- Job: closes a small folding quadcopter from above and carries the springs that hold its arms.
- Origin: body's middle at floor level, z up. Lower shell's rim: z 28.2, 52.4 mm square, 1 mm thick, front and rear bowed in by 2.3 at the middle, cut corners with a fork 10.3 wide in each for an arm. Screw bosses: x ±23.7, top z 27.6, for 1.4 mm screws.
- On each diagonal an arm's knuckle, radius 4.8 and 9.9 wide, turns about a level axis 25.3 out, z 23.1. The arm folds 90° upward.
- Above each knuckle sits a 0.3 mm steel leaf, 7.5 wide: top face z 30, bending from 15.3 out, two 1.6 holes 12 out and 1.9 either side. Its tip is pushed up with 6 N.
- A video board, 17 wide, stands upright 3.5 behind the middle, up to z 41.5.
- On top: a 16.2 mm lamp disc, 0.8 thick, under a 16.4 mm clear dome with two 3 mm snap legs.
- Four lamps, 1.9 mm, at x ±8.6, y ±20.7, tops z 30.
- A foam pad, 5 mm square and 4 thick, is stuck under the roof at x 14.1, y 0, top z 31, and lies on the flight board's barometer.
- Indoor use, crashes. 100,000 a year.

The upright video board sets the shape. Its corners lie 9.4 mm from the middle at z 41.5, so I raise a cone round it, about 9.7 mm in inside radius there, with two slots to steady the board. The cone ends at z 47.5 in a crater for lamp disc and dome.

Everything else stays low: a plateau at z 32.5 runs out into four hoods over the knuckles. Under each hood a rib gives the leaf its bending edge, and two 1.5 mm studs pass through its holes and are staked hot into 3 mm heads. That saves eight screws.

ABS stakes well and moulds in 1 mm walls. The parting lies at z 28.2 and steps up 1.5 mm in the hoods' mouths only. Lugs with 0.12 mm of play drop inside the rim first and guide the shell down, and two screws in side ledges pull it tight. Oval windows show the four lamps.

The model, in build123d:

```python
"""Top shell."""

import functools
import math
from build123d import *

WALL = 1.0
DRAFT = 1.0
ON_FLOOR = (Align.CENTER, Align.CENTER, Align.MIN)
HANGING = (Align.CENTER, Align.CENTER, Align.MAX)
LEAF_T = 0.3
LEAF_Z = 30
LEAF_ROOT = 15.3
STUD_X = 12
STUD_Y = 1.9
STUD_D = 1.5
STUD_HEAD = (3.0, 2.3, 0.7)
BODY_HALF = 26.2
HOLLOW = 2.3
WALL_TOP = 28.2
SCREW_HEAD_D = 2.7
SCREW_CLEAR = 1.6
TOP_SCREW_X, BOSS_TOP = 23.7, 27.6
SEAM = WALL_TOP  # the screws draw both ledges down on the rim
PLATEAU_Z, PLATEAU_HALF, BEVEL = 32.5, 17.4, 0.75
HOOD_HALF, HOOD_ROOM, HOOD_END, HOOD_CURL = 6.15, 5.22, 29.5, 2.8
HOOD_ROOT = PLATEAU_HALF * math.sqrt(2) - HOOD_HALF
PANEL_Z, PANEL_END, LEDGE_Z, LEDGE_HALF, VENT_X, VENT_Y, VENT_D = 31.7, 22.2, 29.6, 9.4, 20.4, 6.2, 1.2
BADGE_TOP, BADGE_FOOT, EYE_X, EYE_Y, EYE = (20.9, 30.5), (22.9, 28.8), 20.7, 8.6, (2.4, 2.9)
BADGE_TIP = (21.5, 11.5)
CONE = [(14.2, PLATEAU_Z), (12.9, 33.4), (11.9, 36.5), (10.6, 42), (9.4, 47.5)]  # radius, height
CRATER_R, CRATER_FLOOR, CRATER_HOLE_R = 8.35, 44.2, 6.7
LEG_W = 3.0
LEG_CATCH = 40.6
RIB_T, ROOF_RIB_FOOT, ROOF_RIB_Y = 0.9, 29.6, 3.3
LUG_FOOT, LUG_Y, LUG_PLAY = 25.8, 4.8, 0.12  # lugs guide the top into the rim before anything else meets
BOARD_T, BOARD_Z = 0.8, 26.3
BARO_AT, BARO_PAD, BARO_SEAT = (14.1, 0), (5, 5, 4), 31
WIFI, WIFI_Y, WIFI_FOOT, WIFI_PLAY = (17, 2.4, 13), 3.5, 28.5, 0.3  # the video module stands in the cone, on its header
LED_BASE = (2.5, 2.0, 1.3)


def lean(height, angle=DRAFT):
    return height * math.tan(math.radians(angle))


def drafted(sketch, start, end, angle=DRAFT):
    """The plan as it is at height start, narrowing by the draft on its way up or down to end."""
    face = sketch.faces()[0].moved(Pos(0, 0, start))
    with BuildPart() as prism:
        extrude(face if face.normal_at().Z > 0 else -face, amount=abs(end - start), taper=angle)
        if end < start:
            mirror(about=Plane.XY.offset(start), mode=Mode.REPLACE)
    return prism.part


def block(length, width, start, end, at=(0, 0), angle=DRAFT):
    """A drafted rectangular block."""
    with BuildSketch() as plan:
        with Locations(at):
            Rectangle(length, width)
    return drafted(plan.sketch, start, end, angle)


def post(diameter, start, end, at=(0, 0), angle=DRAFT):
    """A drafted round post or core pin."""
    with BuildPart() as pin:
        with Locations(Location((*at, start), (0 if end > start else 180, 0, 0))):
            Cone(diameter / 2, diameter / 2 - lean(abs(end - start), angle), abs(end - start), align=ON_FLOOR)
    return pin.part


def slab(points, half, plane=Plane.XZ):
    """A polygon drawn on an upright plane and carried half to each side."""
    with BuildPart() as part:
        with BuildSketch(plane):
            with BuildLine():
                Polyline(*points, close=True)
            make_face()
        extrude(amount=half, both=True)
    return part.part


def recess_plan():
    """The room between two hoods, seen from above; it reaches into their skirts."""
    away = (HOOD_ROOM + 0.1) * math.sqrt(2)
    start, end = PLATEAU_HALF - 2, BODY_HALF + 1
    with BuildPart() as part:
        with BuildSketch(Plane.XY.offset(26)):
            Polygon((start, away - start), (end, away - end), (end, end - away), (start, start - away), align=None)
        extrude(amount=8)
    return part.part


BRINK = [(PLATEAU_HALF - 1.5, PLATEAU_Z - WALL), (PLATEAU_HALF - 1.5, PLATEAU_Z), (PLATEAU_HALF - BEVEL, PLATEAU_Z)]  # the plateau's edge, where each panel begins


def lug(face, width, middle=0):
    """Hangs inside the rim of the lower shell, with a lead-in."""
    out = face - LUG_PLAY
    with BuildPart() as part:
        add(slab([(out - WALL, SEAM + 0.2), (out, SEAM + 0.2), (out - 0.05, LUG_FOOT + 1), (out - 0.5, LUG_FOOT), (out - WALL + 0.05, LUG_FOOT)], 20))
        add(block(8, width, SEAM + 0.3, LUG_FOOT - 1, (face, middle)), mode=Mode.INTERSECT)
    return part.part


def side_panel():
    """Steps down from the plateau to the ledge that takes a screw."""
    under = PANEL_Z - WALL
    with BuildPart() as panel:
        add(slab([*BRINK, (PLATEAU_HALF + 0.05, PANEL_Z), (PANEL_END - 0.5, PANEL_Z), (PANEL_END, PANEL_Z - 0.5), (PANEL_END + 0.1, SEAM), (PANEL_END - WALL, SEAM),
                  (PANEL_END - WALL - 0.1, under), (PLATEAU_HALF - 0.1, under), (PLATEAU_HALF - 0.8, PLATEAU_Z - WALL)], 16))
        add(recess_plan(), mode=Mode.INTERSECT)
        with BuildSketch(Plane.XY.offset(SEAM)):
            Polygon((PANEL_END - 0.5, -LEDGE_HALF - 1), (BODY_HALF - 0.3, -LEDGE_HALF), (BODY_HALF - 0.3, LEDGE_HALF), (PANEL_END - 0.5, LEDGE_HALF + 1), align=None)
        extrude(amount=LEDGE_Z - SEAM)
        # Pad inside the wall, which seats on the boss
        with Locations((BODY_HALF - WALL - 0.1, 0, BOSS_TOP)):
            Box(BODY_HALF - PANEL_END - 0.1, 5, 1, align=(Align.MAX, Align.CENTER, Align.MIN))
        add([lug(BODY_HALF - WALL, 3, side * LUG_Y) for side in (1, -1)])
        with Locations((TOP_SCREW_X, 0, BOSS_TOP + WALL + 0.1)):
            Cylinder(SCREW_HEAD_D / 2 + 0.1, 1.2, align=ON_FLOOR, mode=Mode.SUBTRACT)
            Cylinder(SCREW_CLEAR / 2, 4, mode=Mode.SUBTRACT)
        with Locations((VENT_X, VENT_Y, PANEL_Z), (VENT_X, -VENT_Y, PANEL_Z)):
            Cylinder(VENT_D / 2, 2 * WALL + 0.2, mode=Mode.SUBTRACT)
    return panel.part


def badge_panel():
    """Slopes down from the plateau to a raised badge with two lamp windows."""
    (top_x, top_z), (foot_x, foot_z) = BADGE_TOP, BADGE_FOOT
    with BuildPart() as panel:
        add(slab([*BRINK, (PLATEAU_HALF, PLATEAU_Z - BEVEL), (top_x - 1, top_z), (foot_x - 0.7, foot_z), (foot_x - 0.7, SEAM),
                  (foot_x - 1.8, SEAM), (top_x - 1.6, top_z - 0.85), (PLATEAU_HALF - 0.5, PLATEAU_Z - WALL - 0.6), (PLATEAU_HALF - 1.1, PLATEAU_Z - WALL)], 16))
        with BuildPart(mode=Mode.PRIVATE) as badge:
            add(slab([(top_x - 1.2, top_z), (top_x - 0.3, top_z), (top_x + 0.3, top_z - 0.25), (foot_x, foot_z), (foot_x, SEAM), (foot_x - 1.2, SEAM)], 14))
            with BuildSketch(Plane.XY.offset(26)) as plan:
                edge = [(top_x - 2, EYE_Y), BADGE_TIP, (foot_x + 0.1, BADGE_TIP[1] - 1.5)]
                Polygon(*[(x, -y) for x, y in edge], *reversed(edge), align=None)
            extrude(plan.sketch, amount=8, mode=Mode.INTERSECT)
        add(badge.part)
        add(recess_plan(), mode=Mode.INTERSECT)
        add(lug(BODY_HALF - HOLLOW - WALL, 5))
        with BuildSketch(Plane.XY.offset(26)):
            with Locations((EYE_X, EYE_Y), (EYE_X, -EYE_Y)):
                Ellipse(EYE[0] / 2, EYE[1] / 2)
        extrude(amount=8, mode=Mode.SUBTRACT)
        # Room for each lamp's base
        with Locations(*[(EYE_X, side * EYE_Y, BOARD_Z + BOARD_T) for side in (1, -1)]):
            Box(LED_BASE[1] + 0.5, LED_BASE[0] + 0.7, LED_BASE[2] + 0.35, align=ON_FLOOR, mode=Mode.SUBTRACT)
    return panel.part


def hood():
    """A corner of the plateau: it roofs the knuckle, and its skirts stand on the fork."""
    bend, lip_z = HOOD_END - HOOD_CURL, PLATEAU_Z - HOOD_CURL
    with BuildPart() as part:
        with BuildSketch(Plane.XZ):
            with BuildLine():
                Polyline((HOOD_END, lip_z), (HOOD_END + 0.03, SEAM), (HOOD_ROOT + 1.5, SEAM), (HOOD_ROOT - 0.3, PLATEAU_Z - WALL), (HOOD_ROOT - 2, PLATEAU_Z - WALL),
                         (HOOD_ROOT - 2, PLATEAU_Z), (bend, PLATEAU_Z))
                RadiusArc((bend, PLATEAU_Z), (HOOD_END, lip_z), HOOD_CURL)
            make_face()
        extrude(amount=HOOD_HALF + 1, both=True)
        shoulder = HOOD_HALF - lean(PLATEAU_Z - SEAM)
        side = [(HOOD_HALF + lean(1), SEAM - 1), (shoulder, PLATEAU_Z - BEVEL), (shoulder - 2 * BEVEL, PLATEAU_Z + BEVEL)]
        add(slab([*side, *[(-y, z) for y, z in reversed(side)]], 40, Plane.YZ), mode=Mode.INTERSECT)
    return part.part


def hood_room():
    bend, lip_z = HOOD_END - HOOD_CURL, PLATEAU_Z - HOOD_CURL
    with BuildPart() as part:
        with BuildSketch(Plane.XZ):
            with BuildLine():
                Polyline((HOOD_END - WALL, lip_z), (HOOD_END + 1, lip_z), (HOOD_END + 1, SEAM - 1), (HOOD_ROOT - 2.5, SEAM - 1), (HOOD_ROOT - 2.5, PLATEAU_Z - WALL), (bend, PLATEAU_Z - WALL))
                RadiusArc((bend, PLATEAU_Z - WALL), (HOOD_END - WALL, lip_z), HOOD_CURL - WALL)
            make_face()
        extrude(amount=HOOD_HALF, both=True)
        add(block(80, 2 * (HOOD_ROOM + lean(2)), SEAM - 2, PLATEAU_Z), mode=Mode.INTERSECT)
    return part.part


@functools.cache
def under_roof():
    """All that lies below the middle of the wall of cone and plateau: ribs and posts end there."""
    with BuildPart() as part:
        with BuildSketch(Plane.XZ):
            Polygon((0, SEAM), (PANEL_END - WALL / 2, SEAM), (PANEL_END - WALL / 2, PANEL_Z - WALL / 2), (PLATEAU_HALF, PANEL_Z - WALL / 2), (PLATEAU_HALF - 1, PLATEAU_Z - WALL / 2),
                    (13.4, PLATEAU_Z - WALL / 2 + 0.1), (12.3, 33.4), (11.4, 36.5), (10.1, 42), (9.6, CRATER_FLOOR - WALL / 2), (0, CRATER_FLOOR - WALL / 2), align=None)
        revolve(axis=Axis.Z)
    return part.part


def roof_ribs():
    """Tie the cone's foot to a screw's ledge, and flank the barometer's foam."""
    with BuildPart() as part:
        add([block(12, RIB_T + 0.2, 39, ROOF_RIB_FOOT, (16.6, side * ROOF_RIB_Y), 0.6) for side in (1, -1)])
        add(under_roof(), mode=Mode.INTERSECT)
    return part.part


def leaf_seat(staked):
    """The edge that a detent leaf bends over, and the two studs that are staked over its tail."""
    foot, crown, high = STUD_HEAD
    under = LEAF_Z - LEAF_T
    with BuildPart() as part:
        add(block(RIB_T + 0.1, 2 * HOOD_HALF, PLATEAU_Z - WALL / 2, LEAF_Z, (LEAF_ROOT - RIB_T / 2, 0)))
        with BuildPart(mode=Mode.PRIVATE) as posts:
            add([post(STUD_D + 0.9, 39, LEAF_Z, (STUD_X, side * STUD_Y), 0.6) for side in (1, -1)])
            add([block(LEAF_ROOT - STUD_X - 0.3, RIB_T + 0.1, 35, LEAF_Z, ((LEAF_ROOT + STUD_X - 0.3) / 2, side * STUD_Y), 0.6) for side in (1, -1)])
            add(under_roof(), mode=Mode.INTERSECT)
        add(posts.part)
        with Locations((STUD_X, STUD_Y, under), (STUD_X, -STUD_Y, under)):
            Cylinder(STUD_D / 2, LEAF_T, align=ON_FLOOR)
            if staked:
                Cone(crown / 2, foot / 2, high, align=HANGING)
            else:
                Cylinder(STUD_D / 2, high * (foot**2 + foot * crown + crown**2) / (3 * STUD_D**2) + 0.05, align=HANGING)
        if not staked:
            chamfer(part.edges().group_by(Axis.Z)[0], 0.3)
    return part.part


def module_guides():
    """Two slots in the cone steady the video module's upper corners."""
    slot, top, foot = BOARD_T / 2 + WIFI_PLAY, CRATER_FLOOR - WALL / 2, WIFI_FOOT + WIFI[2] - 2.2
    with BuildPart() as part:
        for side in (1, -1):
            rib = [(slot - 0.05, top), (slot, foot + 1.2), (slot + RIB_T / 2, foot), (slot + RIB_T, foot), (slot + RIB_T + 0.05, top)]
            add(slab([(WIFI_Y + side * y, z) for y, z in rib], 12, Plane.YZ))
        add(block(WIFI[0] - 2.6, 20, foot - 1, top + 1), mode=Mode.SUBTRACT)
        add(under_roof(), mode=Mode.INTERSECT)
    return part.part


TOP_TURN = 45  # the top shell is drawn with its hoods along x and y
staked = True  # as assembled, with the heads formed; False gives the straight studs, as the shell is moulded

(foot_r, _), (top_r, top_z) = CONE[0], CONE[-1]
inside = [(foot_r - 1.2, PLATEAU_Z - WALL), (11.7, 33.4), (10.9, 36.5), (9.6, 42), (9.3, CRATER_FLOOR - WALL)]
with BuildPart() as shell:
    with BuildSketch(Plane.XY.offset(PLATEAU_Z - WALL)):
        Rectangle(2 * (PLATEAU_HALF - 1.2), 2 * (PLATEAU_HALF - 1.2), rotation=45)
        Circle(foot_r, mode=Mode.SUBTRACT)
    extrude(amount=WALL)
    with BuildSketch(Plane.XZ):
        with BuildLine():
            Spline(*CONE)
            Polyline(CONE[-1], (CRATER_R + 0.3, top_z), (CRATER_R + 0.04, top_z - 0.3), (CRATER_R, CRATER_FLOOR), (CRATER_HOLE_R, CRATER_FLOOR), (CRATER_HOLE_R, CRATER_FLOOR - WALL), inside[-1])
            Spline(*inside)
            Polyline(inside[0], (foot_r + 0.5, PLATEAU_Z - WALL), (foot_r + 0.5, PLATEAU_Z), CONE[0])
        make_face()
    revolve(axis=Axis.Z)
    with PolarLocations(0, 2, 90 - TOP_TURN):
        add(badge_panel())
    with PolarLocations(0, 2, -TOP_TURN):
        add(side_panel())
        add(roof_ribs())
        # Ways for the dome's legs, and the ribs that they catch under
        with Locations((CRATER_R - 0.05, 0, CRATER_FLOOR - WALL / 2)):
            Box(3, LEG_W + 0.6, WALL + 0.2, align=(Align.MAX, Align.CENTER, Align.CENTER), mode=Mode.SUBTRACT)
        add(slab([(CRATER_R, LEG_CATCH), (10.3, LEG_CATCH), (9.6, CRATER_FLOOR - 0.7), (CRATER_R - 0.03, CRATER_FLOOR - 0.7)], 0.6))
    with PolarLocations(0, 4):
        add(hood())
        add(hood_room(), mode=Mode.SUBTRACT)
        add(leaf_seat(staked))
    add(module_guides(), rotation=(0, 0, -TOP_TURN))
    # Seat for the barometer's foam
    add(block(3.2, BARO_PAD[1], PLATEAU_Z - WALL + 0.3, BARO_SEAT, (BARO_AT[0] + 0.4, 0)), rotation=(0, 0, -TOP_TURN))

result = shell.part
```
